Outer skirt of a round robot base, 60 a year. Heights are from the floor; x and y from the centre, front at −y.

- It hangs under a deck at 146.5 mm, with M4 threads at (±50, −87), (±232, −6), (±179, 179).
- Six other M4 screws come down through the deck and end level with its underside, at (148, −46), (−146, −43), (±61, −89), (±18, −98). The skirt must leave their tips free.
- Its lower rim is the bumper: pressed in, it squeezes a 4 mm ribbon switch against a plate edge of radius 263.5, height 56 to 60.
- A scanner head, 46 mm across, hangs at (0, −160) down to 121.5. It must see 200° to the front.
- Four 14 mm sensors: two face forward at x ±125, height 131; two face 35° off straight back, height 100.
- Battery and posts need an opening at the back, 170 wide, up to 137.
- Wheels inside reach 115 high.
- At most 600 mm across.

This is a wide, thin cover that must give a little at the rim. I vacuum form it in ABS from 4 mm sheet, with a 3 mm wall, then trim and paint it. Walls lean 3° so that it leaves the mould.

At 544 mm across, the rim stands about 5.4 mm off the plate's edge. The 4 mm switch fits there with little free travel.

For the scanner, the front steps down to 119 mm, which leaves an open slot 27.5 mm high under the deck. Behind the scanner the wall forms a V whose sides fall back 25°, so the view is about 230°. The two forward sensors sit in those sides.

A 21 mm flange on top takes the six M4 screws from below. Its inner edge lies 26 mm in from the rim's outline, and the lean of the wall takes 5 mm of that. The notch at the back is 172 mm wide and reaches 140 mm.

CAD program (build123d, mm):

```python
"""Base ring."""

import math
from build123d import *

SHELL_WALL = 3
RING_R, RING_Z, SLOT_Z, DECK_Z = 272, 54, 119, 146.5
RING_DRAFT, RING_EDGE = 3, 5  # draft and round edges of the formed ring
SLOT_APEX, SLOT_ANGLE, SLOT_CORNER, RING_FLANGE = 130, 25, 16, 26
RING_SCREWS = [(s * x, y) for s in (1, -1) for x, y in ((50, -87), (232, -6), (179, 179))]
SONAR_D, SONAR_X, SONAR_Z, SONAR_TURN, REAR_SONAR_Z = 14, 140, 131, 35, 100
NOTCH_X = 86
NOTCH_Z = 140
PLATE_T = 4
CHASSIS_END = 236
DECK_TOP = DECK_Z + PLATE_T
DEPTH_Y = -120
DEPTH_FOOT = 32
DEPTH_HOLES = (36, 45)
WHEEL_DRIVER = ((176, 15), (75, 110, 30), (56, 122))
COMPUTER = ((-178, 15), (84, 104, 42), (64, 116))
ROUTER = ((-112, 128), (44, 64, 22), (30, 76))
CONVERTER = ((88, -122), (70, 54, 32), (54, 66))
FUSE_BOX = ((126, 152), (48, 52, 34), (34, 64))
CLEAR = {3: 3.4, 3.5: 4, 4: 4.5, 5: 5.5, 6: 6.6, 8: 9}
UP = (0, 0, 1)
DOWN = (0, 0, -1)
HANGING = (Align.CENTER, Align.CENTER, Align.MAX)


def aim(at, way, x=None):
    """A place whose z axis points along way."""
    return Location(Plane(at, x_dir=x, z_dir=way))


def grid(across, along, z=0):
    return [Pos(i * across / 2, j * along / 2, z) for i in (1, -1) for j in (1, -1)]


def each(outer, inner):
    return [a * b for a in outer for b in inner]


def lifted(places, z):
    return each(places, [Pos(0, 0, z)])


def bore(places, d, depth):
    with Locations(*places):
        Cylinder(d / 2, depth, align=HANGING, mode=Mode.SUBTRACT)


def slab(x, y, z, mode=Mode.ADD):
    """A block between two values on each axis."""
    with Locations((sum(x) / 2, sum(y) / 2, sum(z) / 2)):
        Box(abs(x[1] - x[0]), abs(y[1] - y[0]), abs(z[1] - z[0]), mode=mode)


def ring_wall(z):
    return RING_R - (z - RING_Z) * math.tan(math.radians(RING_DRAFT))


SLOT_WALL = Pos(0, -SLOT_APEX, RING_Z) * Rot(0, 0, SLOT_ANGLE) * Rot(90 - RING_DRAFT, 0, 0)
SLOT_SONAR = SLOT_WALL * Pos(SONAR_X, SONAR_Z - RING_Z, 0)
REAR_SONAR = Rot(0, 0, 180 - SONAR_TURN) * Pos(0, -ring_wall(REAR_SONAR_Z), REAR_SONAR_Z) * Rot(90 - RING_DRAFT, 0, 0)
SONARS = [aim((s * p.position.X, p.position.Y, p.position.Z), (s * n.X, n.Y, n.Z))
          for p in (SLOT_SONAR, REAR_SONAR) for n in [Plane(p).z_dir] for s in (1, -1)]
CASES = {"Wheel driver": [WHEEL_DRIVER], "Navigation computer": [COMPUTER], "Router": [ROUTER],
         "Converter": [CONVERTER, ((-CONVERTER[0][0], CONVERTER[0][1]), *CONVERTER[1:])], "Fuse box": [FUSE_BOX]}
CASE_HOLES = [Pos(*at, DECK_TOP) * hole for units in CASES.values() for at, _, pitch in units for hole in grid(*pitch)]
DEPTH_HOLES_FOOT = [Pos(s * DEPTH_HOLES[0] / 2, DEPTH_Y + DEPTH_FOOT - 10, DECK_TOP) for s in (1, -1)]
RING_RELIEFS = [CASE_HOLES[k] for k in (3, 5, 14, 16)] + DEPTH_HOLES_FOOT  # screws whose tips lie over the ring's flange


def island_plan(inset):
    """What stands behind the scanner's slot: a V in front, the full round at the back."""
    rise = math.tan(math.radians(SLOT_ANGLE))
    apex = inset / math.cos(math.radians(SLOT_ANGLE)) - SLOT_APEX
    with BuildSketch() as plan:
        Polygon((0, apex), (400, apex + 400 * rise), (400, 400), (-400, 400), (-400, apex + 400 * rise), align=None)
        with Locations(Rot(0, 0, -90)):
            Circle(RING_R - inset, mode=Mode.INTERSECT)
        fillet([v for v in plan.vertices() if v.Y < RING_R / 2], max(SLOT_CORNER - inset, 8))
    return plan.sketch


def ring_body(inset, below=0):
    """The solid inside the base ring, with its wall moved in by inset and drawn on below its rim."""
    grown = inset - below * math.tan(math.radians(RING_DRAFT))
    parts = []
    for plan, top in ((Rot(0, 0, -90) * Face(Wire.make_circle(RING_R - grown)), SLOT_Z), (island_plan(grown), DECK_Z)):
        with BuildPart() as step:
            extrude(Pos(0, 0, RING_Z - below) * plan, amount=top - inset - RING_Z + below, dir=UP, taper=RING_DRAFT)
            fillet(step.edges().group_by(Axis.Z)[-1], RING_EDGE - inset)
        parts.append(step.part)
    return parts[0] + parts[1]


with BuildPart() as ring:
    add(ring_body(0))
    add(ring_body(SHELL_WALL, 2), mode=Mode.SUBTRACT)
    extrude(Pos(0, 0, DECK_Z) * island_plan(RING_FLANGE), amount=2 * SHELL_WALL, dir=DOWN, mode=Mode.SUBTRACT)
    bore([Pos(x, y, DECK_Z) for x, y in RING_SCREWS], CLEAR[4], 2 * SHELL_WALL)
    bore(RING_RELIEFS, CLEAR[4], PLATE_T + 2 * SHELL_WALL)
    bore(lifted(SONARS, 2), SONAR_D + 0.2, 8)
    slab((-NOTCH_X, NOTCH_X), (CHASSIS_END, RING_R), (RING_Z, NOTCH_Z), Mode.SUBTRACT)

result = ring.part
```
